- Closes the right flank of an engine bay on a farm vehicle, between its floor and a lift-off top cover.
- Datum: the floor's top face, its outer edge and its front end. The floor is 1,400 mm long.
- Floor: three M6 threads, 18 mm in from the edge, at 120, 700 and 1,280 mm.
- Top cover: it hangs outside the floor's edge line, and its hem is 429 mm up. Three M5 screws come through it from outside, 444 mm up, at the same three stations. They are undone for every service.
- A bulkhead takes the first 3 mm of the length, and the rear panel the last 2 mm.
- Engine heat inside; mud, rain and hands outside.
- Six a year.

At six a year this is a laser-cut sheet with one fold. I take 2 mm mild steel, powder coated: stiff enough to lean on and thick enough for clinch nuts.

The lower edge turns inward as a 30 mm foot with three 6.6 mm holes over the floor's threads. The fold stiffens the long bottom edge, and the screws sit inside, out of the mud. They can be reached once the top is off.

The panel is 459 mm high, so it runs 30 mm up behind the cover's hem. Rain from the cover then falls outside the joint. The service screws need lasting threads, which 2 mm sheet can't give, so three 6.4 mm holes take M5 clinch nuts on the inside.

Its length is 1,392 mm, centred on the floor. That leaves 1 mm to the bulkhead and 2 mm to the rear panel, room for paint and for folding errors.

The part in FreeCAD (millimetres):

```python
"""Hood side.

x = 0 is the floor's outer edge and z = 0 its top face; y = 0 is the middle of its length, 700 behind its front end, which lies toward -y.
"""

import math
import FreeCAD as App
import Part
from FreeCAD import Vector

X = Vector(1, 0, 0)
Z = Vector(0, 0, 1)
CLEAR = {3: 3.4, 4: 4.5, 5: 5.5, 6: 6.6, 8: 9, 10: 11, 12: 13.5, 16: 17.5}
CLINCH_HOLE = 6.4  # for an M5 self-clinching nut
FRAME_Z = 925
HOOD_Y, HOOD_END = 3560, 4960
FLOOR = 6  # a full diameter of thread for its M6 screws
FLOOR_Z = FRAME_Z + FLOOR
HOOD_SEAM = 1360
HOOD = 2
HOOD_SCREWS = (3680, 4260, 4840)
PANEL_FOOT = 18


def holes(d, starts, way, depth):
    return [Part.makeCylinder(d / 2, depth, start, way) for start in starts]


def fold(foot, height, sheet, start, end):
    """Sheet folded up from a foot toward -x, between two distances along y; the inner radius is one thickness."""
    outer = 2 * sheet
    diagonal = math.sqrt(0.5)

    def point(x, z):
        return Vector(x, start, z)

    def bend(radius):
        return point(-outer + radius * diagonal, outer - radius * diagonal)

    profile = Part.Wire([
        Part.makeLine(point(-foot, 0), point(-outer, 0)),
        Part.Arc(point(-outer, 0), bend(outer), point(0, outer)).toShape(),
        Part.makeLine(point(0, outer), point(0, height)),
        Part.makeLine(point(0, height), point(-sheet, height)),
        Part.makeLine(point(-sheet, height), point(-sheet, outer)),
        Part.Arc(point(-sheet, outer), bend(sheet), point(-outer, sheet)).toShape(),
        Part.makeLine(point(-outer, sheet), point(-foot, sheet)),
        Part.makeLine(point(-foot, sheet), point(-foot, 0)),
    ])
    return Part.Face(profile).extrude(Vector(0, end - start, 0))


half, middle = (HOOD_END - HOOD_Y) / 2 - 4, (HOOD_Y + HOOD_END) / 2
side = fold(PANEL_FOOT + 12, HOOD_SEAM + 30 - FLOOR_Z, HOOD, -half, half)
side = side.cut(holes(CLEAR[6], [Vector(-PANEL_FOOT, y - middle, 0) for y in HOOD_SCREWS], Z, HOOD))
side = side.cut(holes(CLINCH_HOLE, [Vector(0, y - middle, HOOD_SEAM + 15 - FLOOR_Z) for y in HOOD_SCREWS], -X, HOOD))

result = side
Part.show(result)
```
